Base plate of a toy robot's left foot, on which the wheel drive is assembled before the upper goes on. x is from the robot's middle, y backward from the ankle, z from the floor, in mm.

- The upper comes in two halves with a rim about 86 x 115 at z = 1.6, roughly 1.5 thick. Their 4.6 bosses end at z = 7.5: inner half (38, -18), (40, -53), (53, 41); outer half (88, 18), (66, -53), (88, -28), (66, 41).
- Two 3 mm axles, 60 long and centred on x = 51.5: one at y = 18, z = 13.5, the other at y = -44, z = 7.
- Wheels 5 wide: one of 27 diameter on the first axle at x = 76, two of 14 on the second at x = 27 and 76.
- A gearbox round the first axle, from x = 31.9 to 46. Below z = 13.5 its outline is a belt round circles, given as (y, z): radius 10.5 at (18, 13.5) and (7.25, 13.5), and 11.5 at (23.3, 21.4). The last is also the axis of its push-in motor, 20 across, which ends at x = 71, but for a boss 10 across that stands out 2 further, and must not work loose.
- Load: the robot's 11 N on one foot, on hard floors.
- Quantity: 100,000 a year.

Everything that rolls should be laid in from above, so the plate carries the lower half of each axle bearing. These are ribs 2 mm wide at x = 23.2 and 79.8, outside the wheels, so no wheel overhangs.

It is moulded in ABS, 1.3 mm thick, with its underside 1.6 mm above the floor. That is enough for hard floors only. Slots 5.8 mm wide let the three wheels through.

The gearbox lies in a cradle cut to its outline, between two shoulders that hold it along the axle. A rib 0.2 mm behind the motor keeps it in its sleeve.

Seven bosses with screw wells from below take the upper. The two halves shrink and sit separately, so each has its own set of cups: one close, the farthest slotted toward it, the others with 0.2 mm of play a side. The plate's edge stands about 0.4 mm inside the rim, so the cups and not the edge decide where the halves sit.

The part in FreeCAD (millimetres):

```python
"""Left sole."""

import math
import FreeCAD as App
import Part
from FreeCAD import Vector

WALL = 1.7
DRAFT = 1
RIB_DRAFT = 0.6
RIB = 1.2
PLAY = 0.15
PASS = 2.6
BOSS = 4.6
WELL = 4.9
WELL_BOSS = 7.2
SEAT = 2
CUP_H = 1.6
CUP_FIT, CUP_PLAY, CUP_LEAD_IN = 0.04, 0.2, 0.3  # a side: where a cup locates its boss, and where it leaves room for unlike shrinkage
AXLE_RUN = 3.2
MODULE = 0.5
PINION_Z = 10
WHEEL_Z = 33
CENTRES = MODULE * (PINION_Z + WHEEL_Z) / 2
MOTOR_L = 25
MOTOR_AT = (0, 9.5)
PIN_A_ANGLE = math.degrees(math.asin(MOTOR_AT[1] / 2 / CENTRES))
PIN_B_ANGLE = PIN_A_ANGLE - 60
PIN_A, PIN_B = [(CENTRES * math.cos(math.radians(a)), CENTRES * math.sin(math.radians(a))) for a in (PIN_A_ANGLE, PIN_B_ANGLE)]
CASE_H = 12.5
COVER_T = 1.6
GEARBOX_L = CASE_H + COVER_T
CASE_SCREWS = [(-7.7, 13), (19.6, -1)]
CASE_DISCS = [(0, 0, 10.5), (*PIN_B, 10.5), (*CASE_SCREWS[1], 3), (*PIN_A, 10.5), (*MOTOR_AT, 11.5)]
SOLE_Z = 1.6
SOLE_T = 1.3
FOOT_RIM = [(59.5, -67.5), (78, -64.5), (93, -57.5), (101, -47), (102, -28), (101.5, 5), (100.5, 38), (93, 47), (59.5, 48), (25, 44), (16.5, 35), (15.5, 5), (15.5, -28), (17, -47), (26, -57.5), (41, -64.5)]
TRACK_X = 51.5
TRACK = 49
WHEEL_W = 5
TYRE_D = 27
IDLER_D = 14
AXLE_L = 60
DRIVE_Y = 18
IDLER_Y = -44
FOOT_MOTOR_FACE = -5.5
AXLE_SEAT = 28.3
INNER_SOLE_SCREWS, OUTER_SOLE_SCREWS = [(38, -18), (40, -53), (53, 41)], [(88, 18), (66, -53), (88, -28), (66, 41)]  # the first of each locates its half of the foot
SOLE_SCREWS, SOLE_BOSS_Z = INNER_SOLE_SCREWS + OUTER_SOLE_SCREWS, 7.5


def sin(degrees):
    return math.sin(math.radians(degrees))


def cos(degrees):
    return math.cos(math.radians(degrees))


def tan(degrees):
    return math.tan(math.radians(degrees))


def polar(radius, degrees):
    return radius * cos(degrees), radius * sin(degrees)


def oblong(u0, u1, v0, v1, radius=0):
    return [(u0, v0, radius), (u1, v0, radius), (u1, v1, radius), (u0, v1, radius)]


def centred(u, v, width, height, radius=0):
    return oblong(u - width / 2, u + width / 2, v - height / 2, v + height / 2, radius)


def outline(corners, inset=0):
    """A closed wire round corners (u, v, radius), drawn in by inset."""
    ends = []
    for before, (u, v, radius), after in zip(corners[-1:] + corners, corners, corners[1:] + corners[:1]):
        a = Vector(u - before[0], v - before[1], 0).normalize()
        b = Vector(after[0] - u, after[1] - v, 0).normalize()
        bend = math.atan2(a.cross(b).z, a.dot(b))
        corner = Vector(u, v, 0) + Vector(-a.y - b.y, a.x + b.x, 0) * (inset / (1 + a.dot(b)))
        r = max(radius - inset, 0.1) if radius else 0
        reach = r * math.tan(bend / 2)
        middle = corner + (b - a).normalize() * (r / math.cos(bend / 2) - r)
        ends.append((corner - a * reach, middle, corner + b * reach))
    edges = []
    for (start, middle, end), following in zip(ends, ends[1:] + ends[:1]):
        if (end - start).Length > 1e-6:
            edges.append(Part.Arc(start, middle, end).toShape())
        edges.append(Part.LineSegment(end, following[0]).toShape())
    return Part.Wire(edges)


def hull(discs):
    """The corners of a belt laid round discs (u, v, radius)."""
    touched = [max(discs, key=lambda d: d[0] * cos(a + 0.3) + d[1] * sin(a + 0.3) + d[2]) for a in range(360)]
    ring = [d for d, before in zip(touched, touched[-1:] + touched) if d != before]
    normals = [math.degrees(math.atan2(q[1] - p[1], q[0] - p[0]) - math.acos((p[2] - q[2]) / math.dist(p[:2], q[:2]))) for p, q in zip(ring, ring[1:] + ring[:1])]
    corners = []
    for (u, v, radius), first, last in zip(ring, normals[-1:] + normals, normals):
        wrap = (last - first) % 360
        parts = 1 if wrap < 150 else 2
        for k in range(parts):
            du, dv = polar(radius / cos(wrap / parts / 2), first + wrap * (k + 0.5) / parts)
            corners.append((u + du, v + dv, radius - 0.05 * (parts - 1)))
    return corners


def stack(corners, levels):
    """An outline carried through levels (w, inset): a drafted body with its steps and bevels."""
    return Part.makeLoft([outline(corners, inset).translated(Vector(0, 0, w)) for w, inset in levels], True, True)


def prism(corners, w0, w1, inset=0, draft=DRAFT):
    """An extrusion that narrows from w0 to w1."""
    return stack(corners, [(w0, inset), (w1, inset + abs(w1 - w0) * tan(draft))])


def rib(u0, u1, v0, v1, tip, root):
    return prism(oblong(u0, u1, v0, v1), tip, root, draft=-RIB_DRAFT)


def post(at, tip, root, d):
    length = tip - root
    return Part.makeCone(d / 2, d / 2 + length * tan(RIB_DRAFT), length, Vector(*at, tip), Vector(0, 0, -1))


def drawn_in(points, inset):
    """The points of a closed curve, moved inward."""
    along = [Vector(q[0] - p[0], q[1] - p[1], 0).normalize() for p, q in zip(points[-1:] + points, points[1:] + points[:1])]
    return [(p[0] - inset * t.y, p[1] + inset * t.x) for p, t in zip(points, along)]


def curve(points, pace):
    """A smooth closed wire through points, spaced like the points of pace."""
    steps = [math.dist(p, q) ** 0.75 for p, q in zip(pace, pace[1:] + pace[:1])]
    spline = Part.BSplineCurve()
    spline.interpolate(Points=[Vector(*p) for p in points], PeriodicFlag=True, Parameters=[float(sum(steps[:k])) for k in range(len(steps) + 1)])
    return Part.Wire([spline.toShape()])


def flowing(points, w0, w1, inset=0, draft=DRAFT):
    """A drafted extrusion of a smooth closed curve."""
    levels = [(w0, inset), (w1, inset + abs(w1 - w0) * tan(draft))]
    return Part.makeLoft([curve([(*p, w) for p in drawn_in(points, by)], points) for w, by in levels], True, True)


def wells(spots, depth=45):
    """Counterbores from outside that seat the screw's head just short of the parting plane."""
    mouth = WELL / 2 + (depth - SEAT) * tan(RIB_DRAFT)
    found = []
    for at in spots:
        seat = Vector(*at, SOLE_BOSS_Z - SEAT)
        shank = Part.makeCylinder(PASS / 2, SEAT + 1, seat)
        head = Part.makeCone(WELL / 2, mouth, depth - SEAT, seat, Vector(0, 0, -1))
        found.append(shank.fuse(head))
    return found


def cups(spots):
    """Collars on the well bosses take the tips of the upper's bosses, so that its halves sit true before a screw goes in.

    The first cup of a set locates its half, the farthest is slotted toward it and clocks that half, and the others have play all round.
    """
    first, found = spots[0], []
    farthest = max(spots, key=lambda at: math.dist(at, first))
    for at in spots:
        r = BOSS / 2 + (CUP_FIT if at in (first, farthest) else CUP_PLAY)
        flare = [(0, 0), (0.02, 0.7 * CUP_H), (CUP_LEAD_IN, CUP_H)]
        cup = Part.makeCone(WELL_BOSS / 2, WELL_BOSS / 2 - 0.03, CUP_H, Vector(*at, SOLE_BOSS_Z))
        if at == farthest != first:
            slide = Vector(at[0] - first[0], at[1] - first[1], 0).normalize() * (CUP_PLAY - CUP_FIT)
            slot = hull([(at[0] + end * slide.x, at[1] + end * slide.y, r) for end in (-1, 1)])
            cup = cup.cut(stack(slot, [(SOLE_BOSS_Z + w, -out) for out, w in flare]))
        else:
            for (out0, w0), (out1, w1) in zip(flare, flare[1:]):
                cup = cup.cut(Part.makeCone(r + out0, r + out1, w1 - w0, Vector(*at, SOLE_BOSS_Z + w0)))
        found.append(cup)
    return found


def gearbox_nest(place, away, play=PLAY):
    """The room of a gearbox at place, and its way out of a cradle in the direction away."""
    out = place.Rotation.inverted().multVec(Vector(*away) * 40)
    discs = [(u, v, r + play) for u, v, r in CASE_DISCS] + [(u + out.x, v + out.y, r + 1) for u, v, r in CASE_DISCS]
    nest = stack(hull(discs), [(-PLAY, CASE_H * tan(RIB_DRAFT)), (CASE_H, 0), (GEARBOX_L + PLAY, 0)])
    nest.Placement = place
    return nest


def foot_gearbox():
    """The gearbox of the foot lies with its motor toward +x."""
    lying = App.Rotation(Vector(0, -1, 0), Vector(0, 0, 1), Vector(-1, 0, 0), "ZXY")
    return App.Placement(Vector(TRACK_X + FOOT_MOTOR_FACE, DRIVE_Y, TYRE_D / 2), lying * App.Rotation(Vector(0, 0, 1), -PIN_B_ANGLE))


AXLES = [(DRIVE_Y, TYRE_D / 2), (IDLER_Y, IDLER_D / 2)]


def axle_seats(root):
    """Half bearings for both ends of both axles."""
    return [rib(TRACK_X + way * AXLE_SEAT - 1, TRACK_X + way * AXLE_SEAT + 1, y - 4.5, y + 4.5, z, root) for y, z in AXLES for way in (-1, 1)]


def axle_bores():
    return [Part.makeCylinder(AXLE_RUN / 2, AXLE_L + 0.6, Vector(TRACK_X - AXLE_L / 2 - 0.3, y, z), Vector(1, 0, 0)) for y, z in AXLES]


top, x = SOLE_Z + SOLE_T, TRACK_X + FOOT_MOTOR_FACE - GEARBOX_L / 2
plate = flowing(FOOT_RIM, SOLE_Z, top, inset=WALL + 0.2)
plate = plate.multiFuse(axle_seats(top) + [post(at, SOLE_BOSS_Z, top, WELL_BOSS) for at in SOLE_SCREWS]).removeSplitter()
plate = plate.multiFuse(cups(INNER_SOLE_SCREWS) + cups(OUTER_SOLE_SCREWS)).removeSplitter()

# the gearbox's cradle, with a shoulder at each end
cradle = rib(x - RIB / 2, x + RIB / 2, DRIVE_Y - 25, DRIVE_Y + 18, TYRE_D / 2, top)
cradle = cradle.fuse(rib(x - 9, x + 9, DRIVE_Y - 12, DRIVE_Y - 12 + RIB, 9, top)).removeSplitter()
cradle = cradle.cut(gearbox_nest(foot_gearbox(), (0, 0, 1)))
plate = plate.fuse(cradle).removeSplitter()

behind = TRACK_X + FOOT_MOTOR_FACE + MOTOR_L + 0.2 + RIB / 2
plate = plate.fuse(rib(behind - RIB / 2, behind + RIB / 2, DRIVE_Y + 3, DRIVE_Y + 11, 16, top)).removeSplitter()  # keeps the motor in its sleeve

for tool in wells(SOLE_SCREWS, depth=8) + axle_bores():
    plate = plate.cut(tool)
for y, length, way in ((DRIVE_Y, 19.5, 1), (IDLER_Y, 13.5, 1), (IDLER_Y, 13.5, -1)):  # one tyre, outboard: a second on its axle would scrub in a turn, where the two small wheels slide sideways
    plate = plate.cut(prism(centred(TRACK_X + way * TRACK / 2, y, WHEEL_W + 0.8, length, 1), top, 0, draft=0))

result = plate.removeSplitter()
Part.show(result)
```
